An air cylinder of 30 mm bore needs a lid at each end that also brings in the air. Measure from the joint plane and the bore axis.

- Body end: 41 mm square, with four M4 threads on a 29 mm square; the lid may not stand outside it
- Screws: M4 × 12 with 7 mm heads and 1.2 mm spring washers, at least 6 mm into the body, heads sunk
- Seal: O-ring 30 × 1.5 at the joint
- Air port: M5 on one side face, for a fitting with a flat seal up to 10 mm across
- The piston normally stops 2.6 mm inside the joint plane; a 7 mm screw head on its axis then reaches 0.9 mm past the plane into the lid
- If the outside stops are missing, the lid halts the piston 2 mm inside the plane, and air must still get under it; the piston lands on a raised ring of its face, 19 mm inside and 24 mm outside
- Pressure 1 MPa, proof 1.5 MPa; thickness up to 13 mm

Yearly need: 20,000.

At 20,000 a year a die pays, so the cover is cast in A380. It is painted first, and then joint face, spigot, O-ring groove and port are milled: the spigot has only 0.05 mm of play a side in the bore, which a coat of paint could fill.

The cover is 11.5 mm thick. Outside, a 5.5 mm deep pocket takes out metal between rim, centre boss and screw bosses, and ribs tie these together. Walls draft 1.5 degrees outside and 4 inside. The screw wells are 7.5 mm deep. They leave 4 mm under the washer, so 12 − 1.2 − 4 = 6.8 mm of screw enters the body.

The upper half-round rib is solid, to hold the M5 thread and a 3 mm passage. The passage opens into a 14 mm hollow in the boss, which also clears the piston's screw head. The other three half-round ribs are cored from the joint side. Their cores notch the spigot and let air under a piston that stands on it.

The spigot is 29.9 mm across and 2 mm long. The groove round it is 1.15 deep and squeezes the O-ring by 23 percent.

CAD program (FreeCAD, mm):

```python
"""End cover. The joint face lies on z = 0, the spigot below it; the port looks to +Y."""

import math

import FreeCAD as App
import Part
from FreeCAD import Vector

BORE = 30
PITCH = {2.5: 0.45, 3: 0.5, 4: 0.7, 5: 0.8}
CLEARANCE_HOLE = {2.5: 2.9, 3: 3.4, 4: 4.5}
DRILL_POINT = 140
LEAD_IN = 0.3
SIDE = 41
COVER_T, COVER_SIDE, COVER_R, COVER_EDGE = 11.5, SIDE - 0.2, 3.5, 0.4
CAST_R, CAST_EDGE = 0.5, 0.3
OUTER_DRAFT, INNER_DRAFT = 1.5, 4
POCKET_SIDE, POCKET_R = 35, 1.2
POCKET_DEPTH = 5.5
BOSS_D = 18
ROUND_RIB_D = 10
THIN_RIB_W, THIN_RIB_DROP = 1.8, 1.2
COVER_M, COVER_SQUARE = 4, 29
WELL_D, WELL_BOSS_D = 9.5, 11.8
WELL_DEPTH, WELL_R = 7.5, 0.4
SPIGOT_D, SPIGOT_L, SPIGOT_BORE, SPIGOT_ROOT_D = BORE - 0.1, 2, 21, 20.4  # its end halts the piston if the outside stops are missing
AIR_POCKET_D, AIR_POCKET_DEPTH = 14, 9  # inside the boss
RIB_CORE_W, RIB_CORE_REACH, RIB_CORE_DEPTH, RIB_CORE_R = 6.5, 13.7, 8, 1.5  # on the joint face
GASKET_GROOVE_W, GASKET_GROOVE_DEPTH = 2.2, 1.15
PORT_M, PORT_SEAT_D, PORT_SEAT_Y = 5, 10.5, 19.9  # M5 x 0.8 air port with its sealing face
PORT_Z = COVER_T / 2
PORT_TAP, PORT_DRILL, PASSAGE_D, PASSAGE_DEPTH = 6.2, 7.5, 3, 15
ORIGIN, X, Z = Vector(0, 0, 0), Vector(1, 0, 0), Vector(0, 0, 1)
SCREWS = [(x, y) for x in (-COVER_SQUARE / 2, COVER_SQUARE / 2) for y in (-COVER_SQUARE / 2, COVER_SQUARE / 2)]


def tan(degrees):
    return math.tan(math.radians(degrees))


def point_length(d):
    return d / 2 / tan(DRILL_POINT / 2)


def turned(*outline):
    """A solid of revolution about Z from (radius, z) corners."""
    points = [Vector(r, 0, z) for r, z in outline]
    return Part.Face(Part.makePolygon(points + points[:1])).revolve(ORIGIN, Z, 360)


def drilled(d, depth):
    """A blind hole down from z = 0, with the drill's point."""
    return turned((0, 0), (0, -depth - point_length(d)), (d / 2, -depth), (d / 2, 0))


def tapped(m, thread, depth):
    """A blind tapped hole down from z = 0, with the tap drill's hole below the thread."""
    core = m - PITCH[m]
    return turned((0, 0), (0, -depth - point_length(core)), (core / 2, -depth), (core / 2, -thread), (m / 2, -thread), (m / 2, 0))


def arc_outline(arcs, z):
    """A closed wire of (x, y, radius, start angle, end angle) arcs, with lines across the gaps."""
    points = []
    for x, y, r, start, end in arcs:
        angles = [math.radians(a) for a in (start, (start + end) / 2, end)]
        points.append([Vector(x + r * math.cos(a), y + r * math.sin(a), z) for a in angles])
    edges = []
    for here, following in zip(points, points[1:] + points[:1]):
        edges.append(Part.Arc(*here).toShape())
        if here[2].distanceToPoint(following[0]) > 1e-6:
            edges.append(Part.LineSegment(here[2], following[0]).toShape())
    return Part.Wire(edges)


def rounded_rectangle(length, width, r, z):
    x, y = length / 2 - r, width / 2 - r
    return arc_outline([(x, y, r, 0, 90), (-x, y, r, 90, 180), (-x, -y, r, 180, 270), (x, -y, r, 270, 360)], z)


def drafted_block(length, width, r, height, draft):
    """A rounded block up from z = 0, narrowing with the draft."""
    inset = height * tan(draft)
    return Part.makeLoft([rounded_rectangle(length, width, r, 0),
                          rounded_rectangle(length - 2 * inset, width - 2 * inset, r - inset, height)], True, True)


def pocket_outline(inset, z):
    """The pocket between the rim and the four screw bosses."""
    screw = COVER_SQUARE / 2
    far = POCKET_SIDE / 2 - POCKET_R
    reach = WELL_BOSS_D / 2 + POCKET_R
    near = screw - math.sqrt(reach ** 2 - (far - screw) ** 2)
    lean = math.degrees(math.acos((screw - far) / reach))
    corner = [(far, near, POCKET_R - inset, 0, lean),
              (screw, screw, WELL_BOSS_D / 2 + inset, lean - 180, -90 - lean),
              (near, far, POCKET_R - inset, 90 - lean, 90)]
    arcs = []
    for angle in (0, 90, 180, 270):
        for x, y, r, start, end in corner:
            centre = App.Rotation(Z, angle).multVec(Vector(x, y, 0))
            arcs.append((centre.x, centre.y, r, start + angle, end + angle))
    return arc_outline(arcs, z)


def edges_at(part, z):
    return [edge for edge in part.Edges if abs(edge.CenterOfMass.z - z) < 1e-6]


def inside_corners(part, above):
    """The concave edges between two faces, above a height."""
    corners = []
    for edge in part.Edges:
        middle = edge.getParameterByLength(edge.Length / 2)
        point = edge.valueAt(middle)
        if point.z <= above:
            continue
        along = edge.tangentAt(middle)
        across = along.cross(Z if abs(along.z) < 0.9 else X)
        across.normalize()
        # a small ring around a concave edge lies mostly in the material
        ring = [point + App.Rotation(along, angle).multVec(across) * 0.01 for angle in range(0, 360, 15)]
        if sum(part.isInside(p, 1e-6, False) for p in ring) > 13:
            corners.append(edge)
    return corners


def cover_casting():
    """The cover outside its joint face, as the die leaves it."""
    floor = COVER_T - POCKET_DEPTH
    thin_rib_h = POCKET_DEPTH - THIN_RIB_DROP
    cover = drafted_block(COVER_SIDE, COVER_SIDE, COVER_R, COVER_T, OUTER_DRAFT)
    cover = cover.makeFillet(COVER_EDGE, edges_at(cover, COVER_T))

    # pocket between the rim and the four screw bosses
    cover = cover.cut(Part.makeLoft([pocket_outline(0, COVER_T),
                                     pocket_outline(POCKET_DEPTH * tan(INNER_DRAFT), floor)], True, True))
    cover = cover.fuse(Part.makeCone(BOSS_D / 2 + POCKET_DEPTH * tan(INNER_DRAFT), BOSS_D / 2, POCKET_DEPTH, Vector(0, 0, floor)))

    # cross of half-round ribs; the upper one holds the port
    round_rib = Part.makeCylinder(ROUND_RIB_D / 2, POCKET_SIDE + 1, Vector(0, 0, -(POCKET_SIDE + 1) / 2))
    for axis in (X, Vector(0, 1, 0)):
        cover = cover.fuse(round_rib.rotated(ORIGIN, axis, 90).translated(Vector(0, 0, PORT_Z)))

    # thin ribs from the boss to the screw bosses
    length = COVER_SQUARE * math.sqrt(2)
    top = THIN_RIB_W / 2
    foot = top + thin_rib_h * tan(INNER_DRAFT)
    section = [Vector(-length / 2, y, z) for y, z in
               ((-foot, floor), (foot, floor), (top, floor + thin_rib_h), (-top, floor + thin_rib_h), (-foot, floor))]
    thin_rib = Part.Face(Part.makePolygon(section)).extrude(Vector(length, 0, 0))
    for angle in (45, -45):
        cover = cover.fuse(thin_rib.rotated(ORIGIN, Z, angle))
    cover = cover.removeSplitter()

    for x, y in SCREWS:
        cover = cover.cut(Part.makeCone(WELL_D / 2 - WELL_DEPTH * tan(INNER_DRAFT), WELL_D / 2, WELL_DEPTH,
                                        Vector(x, y, COVER_T - WELL_DEPTH)))
    cover = cover.cut(Part.makeCone(AIR_POCKET_D / 2, AIR_POCKET_D / 2 - AIR_POCKET_DEPTH * tan(INNER_DRAFT), AIR_POCKET_DEPTH))

    cover = cover.makeFillet(CAST_R, inside_corners(cover, above=PORT_Z))
    cover = cover.makeFillet(WELL_R, edges_at(cover, COVER_T - WELL_DEPTH))
    # top edges of the boss, the pocket and the wells, without the outside of the rim
    inner = [edge for edge in edges_at(cover, COVER_T)
             if max(abs(edge.CenterOfMass.x), abs(edge.CenterOfMass.y)) < POCKET_SIDE / 2 + 0.1]
    return cover.makeFillet(CAST_EDGE, inner)


def rib_cores():
    """Hollows in the three plain ribs. They notch the spigot too, and let air under a piston that stands on it."""
    below = SPIGOT_L + 1
    wider = below * tan(INNER_DRAFT)
    length = RIB_CORE_REACH - AIR_POCKET_D / 4
    height = below + RIB_CORE_DEPTH
    core = drafted_block(length, RIB_CORE_W + 2 * wider, RIB_CORE_R + wider, height, INNER_DRAFT)
    core = core.makeFillet(CAST_R, edges_at(core, height))
    core = core.translated(Vector(RIB_CORE_REACH + wider - length / 2, 0, -below))
    return [core.rotated(ORIGIN, Z, angle) for angle in (0, 180, 270)]


cover = cover_casting()
cover = cover.fuse(turned((SPIGOT_BORE / 2, -SPIGOT_L), (SPIGOT_D / 2 - LEAD_IN, -SPIGOT_L), (SPIGOT_D / 2, LEAD_IN - SPIGOT_L),
                          (SPIGOT_D / 2, 0), (SPIGOT_ROOT_D / 2, 0)))
cover = cover.makeFillet(CAST_R, [edge for edge in edges_at(cover, 0) if abs(edge.BoundBox.XLength - SPIGOT_ROOT_D) < 0.05])
for core in rib_cores():
    cover = cover.cut(core)

groove = Part.makeCylinder(SPIGOT_D / 2 + GASKET_GROOVE_W, GASKET_GROOVE_DEPTH)
groove = groove.cut(Part.makeCylinder(SPIGOT_D / 2, GASKET_GROOVE_DEPTH))
cover = cover.cut(groove).removeSplitter()

for x, y in SCREWS:
    cover = cover.cut(Part.makeCylinder(CLEARANCE_HOLE[COVER_M] / 2, COVER_T, Vector(x, y, -1)))

port = App.Placement(Vector(0, PORT_SEAT_Y, PORT_Z), App.Rotation(X, -90))
for tool in (Part.makeCylinder(PORT_SEAT_D / 2, 1),
             tapped(PORT_M, PORT_TAP, PORT_DRILL),
             drilled(PASSAGE_D, PASSAGE_DEPTH)):
    cover = cover.cut(tool.transformed(port.toMatrix()))

result = cover
Part.show(result)
```
